This part closes a drone's loudspeaker housing and hangs the whole loudspeaker from the equipment tray. Use the speaker's axis and the housing's top face as datum.

The housing is round with a 2 mm wall, 99 mm over its four panels, which are 48 mm wide and centred on the axes, and 95 mm between them. It has four screw ears on a 50 mm radius at 45° to the axes. They take 2.9 x 13 mm tapping screws from above, and a screwdriver has to reach them.

The tray's underside is 38 mm above the datum; the tray is 2 mm thick. Three more 2.9 x 13 mm tapping screws come down through it at x = 0, 19 and 38 mm, all at y = 20 mm. There are no other places to fix to.

The loudspeaker weighs under 0.6 kg and hangs off-centre from those screws; count on five times its weight in a hard landing. Outdoor use, 150 pieces a year.

The part is a lid and a bracket in one, offset from the speaker's axis. At 150 a year it is powder-printed in PA12 without a tool.

The lid is a 105 mm disc, 2 mm thick, with four small ears and 3.4 mm holes. From it rises a hollow block, 38 mm high, with a long round-ended plan: 56 x 18 mm at the foot. It encloses all three tray screws and leaves the lid screws free from above.

The middle screw is 28 mm from the speaker's axis, so a hard landing gives 30 N x 28 mm = 0.8 N m. A closed wall of 2 mm round the block takes that better than three separate posts, which would bend one by one.

Under the block's 2 mm roof hang three 6 mm bosses, 10 mm long, which makes their pilots 12 mm deep; 11 mm of each screw bites. The block is open below, so the powder comes out.

At its outer end the block's hollow reaches 49.9 mm from the speaker's axis, which is 0.4 mm past the panel and up to 2.4 mm past the round wall beside it. Carried straight down through the lid, it would let in rain and dust there. The opening through the 2 mm disc is therefore cut off at 45 mm from the axis, just inside the round wall, whose inner face is at 45.5 mm, so that the disc covers the housing's rim all round.

CAD program (CadQuery, mm):

```python
"""Speaker lid."""

import math
import cadquery as cq


def ring_of(radius, angles):
    return [(radius * math.cos(math.radians(a)), radius * math.sin(math.radians(a))) for a in angles]


CORNERS = range(45, 360, 90)
CLEAR = {3: 3.4, 4: 4.5}
TRAY_T = 2
TRAY_TOP = 382
TRAY_UNDER = TRAY_TOP - TRAY_T
SPEAKER_Y, SPEAKER_Z, SPEAKER_WALL, SPEAKER_DRAFT = -20, 266, 2, 1
CASE_H = 76
PANEL_R = 49.5
SPEAKER_SCREWS, HANGER_W, HANGER_H = (0, 19, 38), 18, TRAY_UNDER - SPEAKER_Z - CASE_H
TAPPING_PILOT = 2.4
PILOT_TAPER = 0.06
TAPPING_GRIP = 12
SPEAKER_BOSS_D = 6
LID_SCREW_R = 50
LID_OPENING_R = 45  # just inside the housing's round wall
LID_SCREWS = ring_of(LID_SCREW_R, CORNERS)


def cones(places, z, r_low, r_high, height):
    cone = cq.Solid.makeCone(r_low, r_high, height)
    return (
        cq.Workplane("XY", origin=(0, 0, z))
        .pushPoints(places)
        .eachpoint(lambda loc: cone.moved(loc))
    )


def hanger(inset):
    width = HANGER_W - 2 * inset
    return (
        cq.Workplane("XY", origin=(SPEAKER_SCREWS[1], -SPEAKER_Y, 0))
        .slot2D(SPEAKER_SCREWS[-1] + width, width)
        .extrude(HANGER_H - inset, taper=SPEAKER_DRAFT)
    )


def lid_outside():
    return (
        cq.Workplane("XY")
        .circle(PANEL_R + 3)
        .extrude(SPEAKER_WALL)
        .pushPoints(LID_SCREWS)
        .circle(SPEAKER_BOSS_D / 2 + 0.5)
        .extrude(SPEAKER_WALL)
        .union(hanger(0))
    )


def lid_room():
    places = [(x, -SPEAKER_Y) for x in SPEAKER_SCREWS]
    grip_z = HANGER_H - TAPPING_GRIP
    boss_r = SPEAKER_BOSS_D / 2
    boss_tip_r = boss_r - TAPPING_GRIP * math.tan(math.radians(SPEAKER_DRAFT))

    # here the disc stays whole, to cover the housing's rim
    rim = cq.Workplane("XY").circle(PANEL_R + 3).circle(LID_OPENING_R).extrude(SPEAKER_WALL)
    bosses = cones(places, grip_z, boss_tip_r, boss_r, TAPPING_GRIP)
    pilots = cones(
        places, grip_z, TAPPING_PILOT / 2 + PILOT_TAPER, TAPPING_PILOT / 2 - PILOT_TAPER, TAPPING_GRIP
    )
    screws = cq.Workplane("XY").pushPoints(LID_SCREWS).circle(CLEAR[3] / 2).extrude(SPEAKER_WALL)
    return hanger(SPEAKER_WALL).cut(rim).cut(bosses).union(pilots).union(screws)


result = lid_outside().cut(lid_room())
```
